A satellite antenna stands on a thin mast beside a drone's hull, and the mast needs holding partway up. Datum: hull axis, and the height where the hull is widest.

There the hull is round, with a radius of about 174 mm, painted, and backed by a rib inside. The mast is a vertical 4 mm rod of 316 stainless steel, 185.4 mm from the axis. Its foot grips it up to 22 mm below the datum height; the antenna's seat starts 84 mm above. The antenna weighs 34 g and holds a compass, so nothing magnetic.

Rotors turn at 32 to 47 Hz in hover and their blades pass from about 65 Hz; the mast must ring between the two. Don't drill the hull here. Sun and rain, 300 a year.

What matters is the mast's free length. From the foot it would be 106 mm; held at the hull's widest point it is about 81 mm. Frequency goes roughly with length to the power of -1.5, so the mast rings nearly half as fast again. I estimate 50 to 58 Hz with the clip, inside the gap, and under 40 Hz without it, right among the rotors. A shake test has to confirm this.

The clip is a small saddle, milled from 5 mm ABS sheet: not magnetic, easy to glue, and no tool to pay for. Don't cut it by laser: ABS melts and chars, and gives off hydrogen cyanide. Bare ABS also turns brittle in the sun and wouldn't last outdoors, so the clip gets a coat of UV-resistant acrylic paint before it is glued, with heel and hole masked to stay bare for the epoxy. The paint is water-based, since strong solvents craze ABS. Its heel follows the hull's curve over a width of 30 mm, which gives 150 mm² of bond across the rib and needs no hole in the skin. From 1.5 mm at the ends it swells to a boss of 5 mm radius round the rod. The hole is 4.2 mm, so 0.1 mm of epoxy surrounds the mast and leaves no rattle.

The model, in build123d:

```python
"""Mast clip. A saddle that is bonded to the mast and to the body, over a rib; the body's axis lies toward -x.
Milled from ABS and painted against the sun, except for heel and hole, which are glued.
The origin is on the mast's axis at the clip's underside, 2.5 mm below the height where the body is widest."""

import math
from build123d import *

BOND = 0.2  # room for epoxy: half of it all round the mast, a quarter under the heel
BELLY_Z, FLANGE_Z = -49, 50
BODY_SIDE = ((115, BELLY_Z), (142, -43), (163, -28), (173, -11), (174, 6), (166, 28), (152, FLANGE_Z), (146, 57))
MAST_AT = (-158, -97)
MAST_D = 4
CLIP_W, CLIP_T, CLIP_R, CLIP_WALL = 30, 5, 5, 1.5


def polar(radius, angle):
    return radius * math.cos(math.radians(angle)), radius * math.sin(math.radians(angle))


def flank(points):
    """The side of a bowl as (r, z): it leaves the flat bottom level."""
    return Edge.make_spline([Vector(p) for p in points], [Vector(1, 0), (Vector(points[-1]) - Vector(points[-2])).normalized()])


BODY_FLANK = flank(BODY_SIDE)
CLIP_ROOT_R = BODY_FLANK.bounding_box().max.X + BOND / 4

reach = math.hypot(*MAST_AT)
heel = math.sqrt(CLIP_ROOT_R**2 - (CLIP_W / 2) ** 2) - reach
flare = polar(CLIP_R, 45)
with BuildPart() as clip:
    with BuildSketch():
        with BuildLine():
            ThreePointArc((heel, CLIP_W / 2), (CLIP_ROOT_R - reach, 0), (heel, -CLIP_W / 2))
            Polyline((heel, -CLIP_W / 2), (heel + CLIP_WALL, -CLIP_W / 2), (flare[0], -flare[1]))
            ThreePointArc((flare[0], -flare[1]), (CLIP_R, 0), flare)
            Polyline(flare, (heel + CLIP_WALL, CLIP_W / 2), (heel, CLIP_W / 2))
        make_face()
        Circle((MAST_D + BOND) / 2, mode=Mode.SUBTRACT)
    extrude(amount=CLIP_T)

result = clip.part
```
